This wall closes a 620 x 380 mm opening between a spinning chamber, with solvent vapour at 50 °C, and the wiring space behind it; a sealant bead runs round its edge, and 50 are built a year. From the opening's centre (x, z in mm) it is held by M5 screws at (±301, ±116) and (0, ±181), and carries two 70 mm high socket plates, centred at (-140, -68) and (152, -68), on M4 threads at x -231, -49, 37 and 267, z -96 and -40, with sockets and cables from x -200 to -80 and 80 to 240. It also takes M5 studs at (-40, -146), (-270, -131), (-143, -131), (-24, -76), (150, -131) and (-88, 114), an M8 probe at (-140, 24), 12 mm grommets at x -270, 55 and 270, z 172, and M4 screws at (222, -116) and (250, -116).

Bare 304 stainless needs no paint for solvent to lift, and every stud pressed into it finds a conducting surface. At 1.5 mm the sheet is thick enough for pressed studs and nuts, and the whole wall is one flat laser cut.

It measures 618 x 378 mm. The 1 mm gap all round lets it drop into the opening and gives the sealant a place to sit.

Behind the socket plates I cut two windows, 164 x 36 and 212 x 36 mm, instead of a hole for each socket. They pass every socket and cable in the given ranges, and a changed layout then needs only a new small plate. The plates overlap the windows by 17 mm above and below, where their screws sit. The 5.4 mm holes take M4 press nuts, and the 5 mm holes the studs. Both must be the hardened stainless kind made for stainless sheet: ordinary ones are too soft to bite into 304, and would work loose.

The part in CadQuery (millimetres):

```python
"""Rear wall, lying flat: the origin is the opening's centre, y is up (the brief's z), and the thickness runs along z toward the chamber.
The heights from 370 to 688 below are counted from the bench, which is 516 under the opening's centre."""

import cadquery as cq

CLEAR = {3: 3.4, 4: 4.5, 5: 5.5, 6: 6.6, 8: 9}


def grid(xs, ys):
    return [(x, y) for x in xs for y in ys]


def both(size):
    return (-size, size)


WIDTH = 700
BAR, DECK_BAR = 40, 60  # slot 8 profiles 40 x 40 and 40 x 60
FRAME_Z, POST_L = 66, 680
TOP_Z = FRAME_Z + POST_L
LONG_L = WIDTH - 2 * BAR
BAY_H = 160
DECK_Z = FRAME_Z + BAR + BAY_H + DECK_BAR
WINDOW_H = TOP_Z - BAR - DECK_Z
WINDOW_Z = DECK_Z + WINDOW_H / 2
SHEET_T = 1.5
BLOCK_SCREW = 9
PANEL_GAP = 1
WALL_BLOCK_Z = 116
WALL_SCREWS = grid(both(LONG_L / 2 - BLOCK_SCREW), both(WALL_BLOCK_Z)) + grid([0], both(WINDOW_H / 2 - BLOCK_SCREW))
CORD_X = -100
CORD_CLIP_Z = 630  # a P-clip on the back of the rear wall takes its pull
WALL_GROMMETS, WALL_GROMMET_Z, GROMMET_HOLE = {"lock": -270, "fan": 55, "earth": 270}, 688, 12
CLINCH_HOLE = 5.4
STUD_HOLE = 5
WALL_EARTH = (-40, 370)
UNIT_EARTHS = {"roller": (-270, 385), "roller drive": (-143, 385), "slide": (-24, 440), "pump": (150, 385)}  # on the rear wall, inside the chamber
P_CLIP_HX = 12.0  # from the bundle's axis to the screw
SOCKET_Z = 448
SOCKET_PLATE_H = 70
SOCKET_PLATE_EDGE = 7
LEFT_PLATE, RIGHT_PLATE = (-238, -42), (30, 274)
PLATE_SCREWS = [(x, SOCKET_Z + z) for a, b in (LEFT_PLATE, RIGHT_PLATE) for x, z in grid((a + SOCKET_PLATE_EDGE, b - SOCKET_PLATE_EDGE), both(SOCKET_PLATE_H / 2 - SOCKET_PLATE_EDGE))]
HOLDER_AT = (236, 400)
HOLDER_SCREW = 14
LIMIT_PROBE_AT = (-140, 540)

wall = (
    cq.Workplane("XY")
    .rect(LONG_L - 2 * PANEL_GAP, WINDOW_H - 2 * PANEL_GAP)
    .extrude(SHEET_T)
    .edges("|Z")
    .fillet(1.5)
    .copyWorkplane(cq.Workplane("XY", origin=(0, 0, SHEET_T)))
    .pushPoints(WALL_SCREWS)
    .hole(6)
)

# Holes placed by their height above the bench
wall = (
    wall.copyWorkplane(cq.Workplane("XY", origin=(0, -WINDOW_Z, SHEET_T)))
    .pushPoints(PLATE_SCREWS)
    .hole(CLINCH_HOLE)
    .pushPoints([WALL_EARTH, *UNIT_EARTHS.values(), (CORD_X + P_CLIP_HX, CORD_CLIP_Z)])
    .hole(STUD_HOLE)
    .pushPoints([LIMIT_PROBE_AT])
    .hole(8.2)
    .pushPoints(grid(WALL_GROMMETS.values(), [WALL_GROMMET_Z]))
    .hole(GROMMET_HOLE)
    .pushPoints([(HOLDER_AT[0] + x, HOLDER_AT[1]) for x in both(HOLDER_SCREW)])
    .hole(CLEAR[4])
)

# Socket openings
for a, b in (LEFT_PLATE, RIGHT_PLATE):
    opening = (
        cq.Workplane("XY", origin=((a + b) / 2, SOCKET_Z - WINDOW_Z, 0))
        .rect(b - a - 32, 36)
        .extrude(SHEET_T)
        .edges("|Z")
        .fillet(4)
    )
    wall = wall.cut(opening)

result = wall
```
